- Raises a motor's power socket above the housing and encloses its leads.
- Datum: on the housing's flat top, midway across it and 29 mm forward of the housing's rear end, z up, y along the shaft toward the rear. The flat band is 39 mm wide in x.
- Housing: four M4 threads at x ±13.5, y ±9. Inside the pedestal's base lie a grommet 14 mm across at y = 7.5 and an earth screw with a 9 mm washer at y = -10.5.
- A 1 mm rubber gasket lies between; its squeeze must not depend on the fitter.
- Socket on top: flange 44.5 mm square, M3 screws on a 34.9 mm square. Under the flange lies a 1 mm rubber gasket, squeezed to 0.8 mm. Body and solder cups reach 11.2 mm below the pedestal's top face. Four 2.2 mm leads need slack to lift it 20 mm for soldering.
- Height up to 50 mm. Sprayed with coolant; a heavy cable hangs on it.
- 6,000 a year.

The screws into the housing go inside, where the socket covers them. They are driven from above before the socket goes on, and their heads clear the corner columns that take the M3 threads.

It is a die casting in A380, 46 mm square and 37 high, with 3 mm walls and a 5 mm floor. Below the solder cups that leaves about 20 mm for the leads to loop. The block narrows slightly toward its foot, so it draws from the die, and the top is milled flat.

A window 32 x 16 mm in the floor clears both the grommet and the earth washer. Round each M4 hole a 7 mm foot stands 0.8 mm below the base. The feet meet the housing metal to metal, so the 1 mm gasket is always squeezed by a fifth, however hard the screws are turned.

The model, in FreeCAD:

```python
"""Pedestal; z = 0 is the underside of its base, 0.8 mm above the housing's flat top."""

from math import radians, sqrt, tan

import FreeCAD as App
import Part
from FreeCAD import Vector

STOCK = 0.5
DRAFT = 1.5
CORE_DRAFT = 3
CLEAR = {2: 2.2, 3: 3.4, 4: 4.5, 5: 5.5, 6: 6.6}
TAP_DRILL = {2: 1.6, 3: 2.5, 4: 3.3, 5: 4.2, 6: 5, 8: 6.8}
PITCH = {2: 0.4, 3: 0.5, 4: 0.7, 5: 0.8, 6: 1, 8: 1.25}
DRILL_POINT = 140
PEDESTAL_W = 46
PEDESTAL_H = 37
PEDESTAL_R = 2.5
PEDESTAL_WALL, PEDESTAL_FLOOR, COLUMN_D, WINDOW = 3, 5, 7, (32, 16)
FOOT_PITCH, FOOT_D = (27, 18), 7
SOCKET_PITCH = 34.9
SOCKET_THREAD = 8
GASKET_GAP = 0.8


def outline(points, z):
    """A closed wire at height z through the points, all square corners; the third value rounds that corner."""
    corners = [Vector(x, y, z) for x, y, r in points]
    arcs = []
    for i, (x, y, r) in enumerate(points):
        p = corners[i]
        back = (corners[i - 1] - p).normalize()
        ahead = (corners[(i + 1) % len(corners)] - p).normalize()
        middle = p + (back + ahead) * (r * (1 - 1 / sqrt(2)))
        arcs.append((p + back * r, middle, p + ahead * r))
    edges = []
    for i, arc in enumerate(arcs):
        edges.append(Part.Arc(*arc).toShape())
        edges.append(Part.LineSegment(arc[2], arcs[(i + 1) % len(arcs)][0]).toShape())
    return Part.Wire(edges)


def tapered(profile, top, bottom, taper):
    """A solid between two heights; profile(inset, z) draws in by the taper towards the bottom."""
    inset = (top - bottom) * tan(radians(taper))
    return Part.makeLoft([profile(0, top), profile(inset, bottom)], True, True)


def drill_depth(size, thread):
    return thread + 3 * PITCH[size]


def tapped_hole(size, thread):
    """The room of a blind metric thread and its drill, from z = 0 down."""
    r, deep = TAP_DRILL[size] / 2, drill_depth(size, thread)
    tip = deep + r / tan(radians(DRILL_POINT / 2))
    hole = Part.makeCylinder(size / 2, thread, Vector(0, 0, -thread))
    drill = Part.makeCylinder(r, deep, Vector(0, 0, -deep))
    point = Part.makeCone(0, r, tip - deep, Vector(0, 0, -tip))
    return hole.multiFuse([drill, point]).removeSplitter()


SOCKET_HOLES = [(x * SOCKET_PITCH / 2, y * SOCKET_PITCH / 2) for x, y in ((1, 1), (-1, 1), (-1, -1), (1, -1))]
FEET = [(x * FOOT_PITCH[0] / 2, y * FOOT_PITCH[1] / 2) for x, y in ((1, 1), (-1, 1), (-1, -1), (1, -1))]


def block(inset, z):
    """The pedestal's outside."""
    w, r = PEDESTAL_W / 2 - inset, PEDESTAL_R - inset
    return outline([(w, w, r), (-w, w, r), (-w, -w, r), (w, -w, r)], z)


def well(inset, z):
    """The pocket under a socket, with a column left in each corner for its screw."""
    x = PEDESTAL_W / 2 - PEDESTAL_WALL - inset
    column = (SOCKET_PITCH - COLUMN_D) / 2 - inset
    r = 1.6 - inset
    column_r = min(COLUMN_D / 2, x - column - 1.7) + inset
    quarter = [(x, column, r), (column, column, column_r), (column, x, r)]
    half = quarter + [(-u, v, r) for u, v, r in quarter[::-1]]
    return outline(half + [(-u, -v, r) for u, v, r in half], z)


def window(inset, z):
    """A slot along y."""
    r, y = WINDOW[1] / 2 - inset, (WINDOW[0] - WINDOW[1]) / 2
    return Part.Wire([
        Part.LineSegment(Vector(r, -y, z), Vector(r, y, z)).toShape(),
        Part.Arc(Vector(r, y, z), Vector(0, y + r, z), Vector(-r, y, z)).toShape(),
        Part.LineSegment(Vector(-r, y, z), Vector(-r, -y, z)).toShape(),
        Part.Arc(Vector(-r, -y, z), Vector(0, -y - r, z), Vector(r, -y, z)).toShape(),
    ])


def pedestal_casting():
    top = PEDESTAL_H + STOCK
    pedestal = tapered(block, top, 0, 0.8)
    pedestal = pedestal.cut(tapered(well, top, PEDESTAL_FLOOR, DRAFT + 0.2))
    # window for the leads and the earth screw
    pedestal = pedestal.cut(tapered(window, PEDESTAL_FLOOR, 0, CORE_DRAFT))
    # feet take the screws' load and set the gasket's squeeze
    feet = [Part.makeCone(FOOT_D / 2 - 0.1, FOOT_D / 2, GASKET_GAP, Vector(x, y, -GASKET_GAP)) for x, y in FEET]
    return pedestal.multiFuse(feet).removeSplitter()


pedestal = pedestal_casting()
pedestal = pedestal.cut(
    Part.makeBox(2 * PEDESTAL_W, 2 * PEDESTAL_W, 2 * STOCK, Vector(-PEDESTAL_W, -PEDESTAL_W, PEDESTAL_H))
)
for x, y in FEET:
    pedestal = pedestal.cut(
        Part.makeCylinder(CLEAR[4] / 2, GASKET_GAP + PEDESTAL_FLOOR, Vector(x, y, -GASKET_GAP))
    )
socket_hole = tapped_hole(3, SOCKET_THREAD)
for x, y in SOCKET_HOLES:
    pedestal = pedestal.cut(socket_hole.translated(Vector(x, y, PEDESTAL_H)))

result = pedestal.removeSplitter()
Part.show(result)
```
